Two 15 x 28 x 7 mm ball bearings slide into one 28 mm bore from below, already mounted on a spindle whose 18 mm collar holds their inner rings 15 mm apart. Something must push the upper outer ring up to its shoulder while the lower one is pushed in, so that no fitting force crosses the balls. It stays there, dry and still, may touch neither the collar nor the inner rings, which are 19.2 mm across, and 200 are wanted a year. At 300 m the water's 31 bar on the spindle's sealed 14 mm neck, above the bearings, push the spindle down with 480 N, and a circlip under the lower outer ring holds against this.

The part is a plain tube between the two outer rings. Its length decides whether it works: at 15 mm it equals the collar, so both rings of each bearing move together. A shorter tube would leave the balls to push the upper ring home, and a longer one would load the bearings against each other. It is therefore faced to the measured collar.

The outside is 27.9 mm, 0.1 mm under the bore, so it slides in without jamming. The inside is 24 mm. That clears the inner rings by 2.4 mm a side and the collar by 3 mm, and leaves a wall of almost 2 mm to bear on the outer rings.

Besides the fitting push it carries the upper bearing's share of the spindle's thrust down to the lower outer ring. Even the whole 480 N would put only 3 MPa on its section of 159 mm², and it stays dry, so 6061 turned from tube is enough, without a coating. The outer edges are broken by 0.3 mm so that they do not catch in the bore.

The model, in CadQuery:

```python
"""Bearing spacer. As long as the spindle's collar: it pushes the upper outer ring home, so that the balls bear no fitting force."""

import cadquery as cq

BREAK = 0.3
PAN_BEARING = (15, 28, 7, 19.2)  # 6902: bore, outside, width, inner ring
LOWER_BEARING_Z, UPPER_BEARING_Z = 68, 90
DRUM_RELIEF_D = 24
SPACER_D = PAN_BEARING[1] - 0.1  # between the outer rings

SPACER_L = UPPER_BEARING_Z - LOWER_BEARING_Z - PAN_BEARING[2]

spacer = (
    cq.Workplane("XY")
    .circle(SPACER_D / 2)
    .extrude(SPACER_L)
    .edges("%CIRCLE")
    .chamfer(BREAK)
    .cut(cq.Workplane("XY").circle(DRUM_RELIEF_D / 2).extrude(SPACER_L))
)

result = spacer
```
